Behind the contact carrier of a 60 A, 480 V connector, this cover shuts five terminals in separate chambers, stops them turning and takes the plug's push of 55 N on each; wires enter from behind, a key reaches the clamp screws from outside, and creepage between poles must be 8 mm. From the carrier's rear face the 15.875 mm terminals, on a 36.5 mm circle, reach 26 mm back, the neutral, clockwise of earth from behind, 23; each has a 9.5 mm wire bore 1.9 mm inward, a flat 4.5 mm outward on its last 2 mm, and a screw plate, 8.2 mm wide, reaching 14.4 mm outward and 1.2 mm behind. Grooves 1.6 mm wide and 3.2 deep part the poles in the carrier, three 2.9 mm screws stand at 33.3 mm radius, opposite the earth and 36 degrees beside it, within a 73.6 mm bore; 20,000 a year.

One piece has to insulate, locate and carry the push, so I mould it in V0-grade PA6: five tubes with walls of about 1.8 mm on a 3 mm flange. Each chamber ends 0.2 mm behind its terminal in a 3 mm floor, which takes the 55 N. The neutral's tube is 3 mm shorter to match its terminal. A ring 8 to 9 mm broad would fill the gaps between the tubes and leave solid lumps about 5 mm thick (21.5 − 16.4 mm between chambers); beside 1.8 mm walls these would sink and might hold voids. So I join the tubes by a 2 mm web at 14.8 mm radius, where they are closest, and its junctions with the walls are only about 2.5 mm thick. Beside the web the mould's steel thins to an edge of 0.9 mm, but it is backed by steel that widens to 3 mm within 4 mm.

A 9 mm slot runs outward from each chamber and opens through the flange's front. Terminals therefore slide in with screw and plate already fitted, the key has its way in, and the mould needs no slides. Steps beside the slot meet the terminal's flat and stop it turning. A groove in the floor guides the plate.

Neighbouring terminals are 21.5 − 15.9 = 5.6 mm apart, too little across a plain joint. Ribs 3 mm high enter the carrier's grooves and add 2 × 3 mm, which leaves about 11 mm after float. The wire entries flare from 9.5 to 11.1 mm to gather the strands.

The model, in CadQuery:

```python
"""Terminal cover.

Z runs back from the connector's mouth, and the carrier's rear face lies at z = 81.
Angles run anticlockwise as seen from behind, with the earth at 210 degrees.
"""

from math import cos, radians, sin, tan
import cadquery as cq

DRAFT = 0.5
WALL = 3
PLAY = 0.25
POLE_R, EARTH_AT, POLE_STEP = 18.25, 210, 72
WEB_R, WEB_T = POLE_R * cos(radians(POLE_STEP / 2)), 2  # where the tubes are closest; a broader web would sink
NEUTRAL_LEAD = 3  # the neutral has a phase's sleeve in a seat further forward, so that it makes first
LEADS = (0, 0, 0, 0, NEUTRAL_LEAD)
SPIGOT_R = 36.7
BOSS_CIRCLE_R = 33.3
BOSS_END = 78
BOSS_ANGLES = (30, 174, 246)
SCREW_CLEAR_R = 1.6
CARRIER_END = BOSS_END + WALL
COVER_SEAT = BOSS_END + 2 * WALL
END_PLAY = 0.2
TERMINAL_D = 15.875
TERMINAL_END = 107
COVER_R, COVER_FLOOR = SPIGOT_R - 0.3, TERMINAL_END + END_PLAY
BARRIER_END, BARRIER_T = 25, 1.2
SCREW_SLOT, SCREW_SLOT_END, KEY_FLAT, KEY_Z = 9, 15.2, 4.5, TERMINAL_END - 2
WIRE_D = 9.5
WIRE_OFFSET = 1.9
TERMINAL_SCREW_LENGTH = 12
PLATE_T = 0.76
PLATE_WIDTH = 6.5
PLATE_X = 0.7
EYE_X = PLATE_X + PLATE_T + TERMINAL_SCREW_LENGTH + END_PLAY
PLATE_TRAVEL = EYE_X - TERMINAL_D / 2


def polar(radius, angle):
    return radius * cos(radians(angle)), radius * sin(radians(angle))


def turned(*points, at=(0, 0)):
    """Revolves an outline of (radius, z) corners."""
    outline = cq.Workplane("XZ", origin=(*at, 0)).polyline(points).close()
    return outline.revolve(360, (0, 0, 0), (0, 1, 0))


def peg(radius, tip, root, taper, at=(0, 0)):
    """A drafted round that has its radius at the tip and grows toward the root."""
    root_radius = radius + abs(root - tip) * tan(radians(taper))
    return turned((0, tip), (radius, tip), (root_radius, root), (0, root), at=at)


def facing(angle, x, z):
    """A level workplane at height z, with its x axis at the angle and its origin x along it."""
    return cq.Workplane("XY", origin=(0, 0, z)).transformed(rotate=(0, 0, angle)).center(x, 0)


POLE_ANGLES = [EARTH_AT + POLE_STEP * k for k in range(len(LEADS))]
BOSSES = [polar(BOSS_CIRCLE_R, angle) for angle in BOSS_ANGLES]


def barriers():
    """A star of five ribs that crosses the joint of cover and carrier and fences each pole off."""
    star = peg(BARRIER_T, CARRIER_END - WALL, CARRIER_END, taper=1)
    for angle in POLE_ANGLES:
        rib = (
            facing(angle + POLE_STEP / 2, 0, CARRIER_END)
            .rect(BARRIER_END, BARRIER_T, centered=(False, True))
            .extrude(-WALL, taper=1)
        )
        star = star.union(rib)
    return star


def screw_slot(angle, lead):
    """Way in the cover for a terminal screw, ending in a groove that guides the pressure plate."""
    slot = (
        facing(angle, POLE_R, CARRIER_END)
        .rect(SCREW_SLOT_END, SCREW_SLOT, centered=(False, True))
        .extrude(COVER_FLOOR - lead - CARRIER_END, taper=DRAFT)
    )
    groove = (
        facing(angle, POLE_R + PLATE_X - PLATE_TRAVEL - 1, COVER_FLOOR - lead)
        .rect(SCREW_SLOT_END + 2, PLATE_WIDTH + 2 * END_PLAY, centered=(False, True))
        .extrude(PLATE_T + 2 * END_PLAY)
    )
    return slot.union(groove)


end, chamber_r = COVER_FLOOR + WALL, TERMINAL_D / 2 + PLAY

# Flange, and five tubes joined by a narrow, drafted web
cover = peg(COVER_R, COVER_SEAT, CARRIER_END, taper=1).union(
    turned(
        (WEB_R - WEB_T / 2 - 0.1, COVER_SEAT),
        (WEB_R + WEB_T / 2 + 0.1, COVER_SEAT),
        (WEB_R + WEB_T / 2 - 0.1, end - NEUTRAL_LEAD),
        (WEB_R - WEB_T / 2 + 0.1, end - NEUTRAL_LEAD),
    )
)
for angle, lead in zip(POLE_ANGLES, LEADS):
    pole = polar(POLE_R, angle)
    wire = polar(POLE_R - WIRE_OFFSET, angle)
    cover = (
        cover.union(peg(chamber_r + 1.8, end - lead, COVER_SEAT, taper=0.75, at=pole))
        .cut(peg(chamber_r, COVER_FLOOR - lead, CARRIER_END, taper=0.75, at=pole))
        .cut(peg(WIRE_D / 2, COVER_FLOOR - lead, end - lead, taper=15, at=wire))
    )
    # A step keys the sleeve by its flat
    step = (
        facing(angle, POLE_R + KEY_FLAT + PLAY, KEY_Z - lead + PLAY)
        .polyline([(0, -7.3), (3, -4.3), (3, 4.3), (0, 7.3)])
        .close()
        .extrude(WALL)
    )
    cover = cover.union(step).cut(screw_slot(angle, lead))

cover = cover.union(barriers())
screw_holes = (
    cq.Workplane("XY", origin=(0, 0, CARRIER_END))
    .pushPoints(BOSSES)
    .circle(SCREW_CLEAR_R)
    .extrude(COVER_SEAT - CARRIER_END)
)
cover = cover.cut(screw_holes)

result = cover
```
